A display glass and its backlight need a seat on a circuit board. Datum in mm: board top, under the middle of the glass, x toward the row of pins.
- Backlight: 31.5x76x2.5, from x -17 to 14.5, underside 2.2 up; two leads go straight down at (-4, 33) and (1, 33).
- Glass on top of it: 34x76, lower plate 1.3 thick, from x -17 to 17. Pin clips reach in to x 15.5 and down to 4.4 up; the pins enter the board at x 18.3.
- Board 1.6 thick, with 1.7 mm holes at (0, ±37.7).
- A window ledge lies 8.2 up; nothing may touch it.
- Both parts are laid in from above by hand, then soldered.
- 100,000 a year.

Glass and backlight share three edges, so one open frame can locate both. I mould it in white ABS, with walls 1.2 mm thick and 0.2 mm of play round the parts.

Inside, a ledge 1.6 mm wide carries the backlight 2.2 mm above the board. The middle is open, which lets the two leads through. The front and side walls rise to 6 mm, level with the top of the glass's lower plate, well below the window ledge.

On the pin side the wall stops at 4.2 mm, so the glass overhangs it and the clips pass 0.2 mm above. Two 1.5 mm pegs drop into the board's holes and fix the position. The soldered pins and leads then hold the stack down, so the frame needs no clips. Everything draws straight up or down from the face on the board.

CAD program (CadQuery, mm):

```python
"""LCD holder. Frame that carries backlight and glass. Origin on the board, under the middle of the glass."""

from math import radians, tan
import cadquery as cq

DRAFT = 1
PLAY = 0.2
LCD_Z = 34.7
LCD_L = 34
LCD_W = 76
LCD_T = 2.8
LCD_PLATE = 1.3
LCD_LEDGE = 2.5
LIGHT_T = 2.5
HOLDER_T, HOLDER_LEDGE, PEG_D, PEGS = 1.2, 1.6, 1.5, [(0, -37.7), (0, 37.7)]
BOARD_T = 1.6
PANEL_Z = 30


def run(rise, angle):
    return rise * tan(radians(angle))


def pocket(x0, x1, width, z0, z1, draft=DRAFT):
    """A drafted cutter, full size at z0 and wider at z1."""
    grow = 2 * run(z1 - z0, draft)
    return (
        cq.Workplane("XY", origin=((x0 + x1) / 2, 0, z0))
        .rect(x1 - x0, width)
        .workplane(offset=z1 - z0)
        .rect(x1 - x0 + grow, width + grow)
        .loft(ruled=True)
    )


x0, x1, w, ledge = -LCD_L / 2 - PLAY, LCD_L / 2 - LCD_LEDGE + PLAY, LCD_W + 2 * PLAY, LCD_Z - LIGHT_T - PANEL_Z

# A drafted round, PEG_D across at the frame
peg = cq.Solid.makeCone(
    PEG_D / 2, PEG_D / 2 - run(BOARD_T, 0.5), BOARD_T, cq.Vector(0, 0, 0), cq.Vector(0, 0, -1)
)
pegs = cq.Workplane("XY").pushPoints(PEGS).eachpoint(lambda loc: peg.moved(loc))

holder = (
    cq.Workplane("XY", origin=((x0 + x1) / 2, 0, 0))
    .rect(x1 - x0 + 2 * HOLDER_T, w + 2 * HOLDER_T)
    .extrude(ledge + LIGHT_T + LCD_PLATE, taper=DRAFT)
    .cut(pocket(x0, x1, w, ledge, 2 * LCD_T + ledge))
    .cut(pocket(x0 + HOLDER_LEDGE, x1 - HOLDER_LEDGE, w - 2 * HOLDER_LEDGE, 0, ledge))
    .cut(pocket(0, LCD_L, w, ledge + LIGHT_T - 0.5, 2 * LCD_T + ledge))  # the pins pass over the rear wall
    .union(pegs)
)

result = holder
```
